Cover the right half of the trainer's arm unit; a left half meets yours at the mid-plane. Datum is the hand crank's axis, at the mid-plane.

- The frame reaches 32 mm behind the axis, 50 mm above, 45 mm below and 40 mm sideways. The crank's hub, with its circlip, reaches 53 mm sideways.
- The 17 mm crankshaft comes out at the datum. A cover that turns with the crank begins 64.5 mm out.
- Two bars, 80 and 204 mm ahead and 25 mm up, carry the handles. Each has a shoulder at 60 mm and a 12 mm end up to 62.5 mm, where a 16 mm spacer is screwed on.
- The unit swivels on a level axis through the datum, with a 58 mm flange at its front. The fixed head's cover starts 250.5 mm ahead.

Patients touch it and staff wipe it daily. Volume is 300 a year.

Fingers, cloths and a turning neighbour all call for close, even gaps, and the joint with the left half needs a lip. That asks for injection moulding. I use ABS with a 2.5 mm wall and 1 degree of draft, but half a degree on the end wall at the swivel.

The wall fits between the bars' shoulders and the handle spacers, so two 12.4 mm holes locate and hold the cover. It is 62.5 mm deep, which leaves 2 mm to the turning crank cover.

The rear end is rounded by 68 mm about the crank axis. The frame's corner lies √(32² + 50²) = 59 mm from it, so about 5 mm stays free. The outer edge is rounded by 20 mm, for hands.

Along the mid-plane a lip, 1.2 mm thick and 3 mm high, laps into the left half and closes the seam. The shaft hole is 21 mm. At the swivel, half of a 60 mm opening clears the flange, and the cover ends 2 to 3 mm short of the head's.

The part in CadQuery (millimetres):

```python
"""Right arm cover. The hand crank's axis lies at x = -258, y = 888; x runs ahead, y up, and z outward from the mid-plane."""

import math
import cadquery as cq


def sin(a):
    return math.sin(math.radians(a))


def cos(a):
    return math.cos(math.radians(a))


def tan(a):
    return math.tan(math.radians(a))


HAND_X = -258
HEAD_Z = 888
LIP_T, LIP_H = 1.2, 3  # the right half of head and arm cover laps into the left
WALL, DRAFT = 2.5, 1  # mouldings
HAND_SHAFT_D = 17
HEAD_Y = 62.5
SEAM_X, SEAM_GAP = -8.5, 2
ARM_R = 68
ARM_OUTLINE = [(40, 838), (40, 945), (-32, 945, 60), (-85, HEAD_Z + ARM_R, 150), (HAND_X - ARM_R, HEAD_Z + ARM_R, ARM_R - 0.5), (HAND_X - ARM_R, HEAD_Z - ARM_R, ARM_R - 0.5), (-112, HEAD_Z - ARM_R, 150), (-28, 838, 60)]
HANDLE_X = -116
HANDLE_Z = 913
HANDLE_PITCH = 124
HANDLE_POSTS = [HANDLE_X - HANDLE_PITCH / 2, HANDLE_X + HANDLE_PITCH / 2]
CROSS_BAR = [(12, WALL), (16, 2 * HEAD_Y - WALL), (12, 2 * HEAD_Y)]


def outline(corners):
    """A polygon; a third number rounds that corner."""
    wire = cq.Wire.makePolygon([cq.Vector(c[0], c[1], 0) for c in corners], close=True)
    for x, y, *r in corners:
        if r:
            corner = min(wire.Vertices(), key=lambda v: (v.Center() - cq.Vector(x, y, 0)).Length)
            wire = wire.fillet2D(r[0], [corner])
    return cq.Workplane("XY").add(wire).toPending()


def tub(corners, height, edge, draft=DRAFT, wall=0, below=0):
    """A drafted body with a rounded top edge; with wall, the room inside it."""
    profile = outline(corners)
    if wall or below:
        profile = profile.offset2D(below * tan(draft) - wall / cos(draft), "intersection")
    return (
        profile.extrude(height - wall + below, taper=draft)
        .faces(">Z").edges().fillet(edge - wall)
        .translate((0, 0, -below))
    )


def beyond(x, normal):
    """All that lies on the normal's side of a plane through x."""
    plane = cq.Plane(origin=(x, 0, 0), xDir=(0, 1, 0), normal=normal)
    return cq.Workplane(plane).box(2500, 2500, 2500, centered=(True, True, False))


def seam(way, inset=0):
    """The drafted end of a cover at the swivel; way: the side on which the cover lies."""
    return beyond(SEAM_X + way * (SEAM_GAP / 2 + inset), (way * cos(DRAFT / 2), 0, -sin(DRAFT / 2)))


def lap_joint(corners, way):
    """Along the seam of two moulded halves: what fills the right one's lip."""
    inset = WALL - LIP_T
    return (
        outline(corners)
        .offset2D(-inset, "intersection")
        .extrude(-LIP_H, taper=DRAFT / 2)
        .intersect(beyond(SEAM_X + way * (3 * WALL + 2 * inset), (way * cos(DRAFT), 0, sin(DRAFT))))
    )


corners = ARM_OUTLINE[2:] + [(*p, 24) for p in ARM_OUTLINE[:2]]

outer = tub(corners, HEAD_Y, 20).intersect(seam(-1)).union(lap_joint(corners, -1))

room = tub(corners, HEAD_Y, 20, wall=WALL, below=LIP_H + 1).intersect(seam(-1, WALL))
flange = cq.Workplane("YZ", origin=(SEAM_X, HEAD_Z, 0)).circle(30).extrude(60, both=True)  # for the swivel's flange
holes = (
    cq.Workplane("XY", origin=(0, 0, HEAD_Y - WALL - 1))
    .pushPoints([(x, HANDLE_Z) for x in HANDLE_POSTS])
    .circle(CROSS_BAR[0][0] / 2 + 0.2)
    .pushPoints([(HAND_X, HEAD_Z)])
    .circle(HAND_SHAFT_D / 2 + 2)
    .extrude(WALL + 1)
)

result = outer.cut(room.union(flange).union(holes))
```
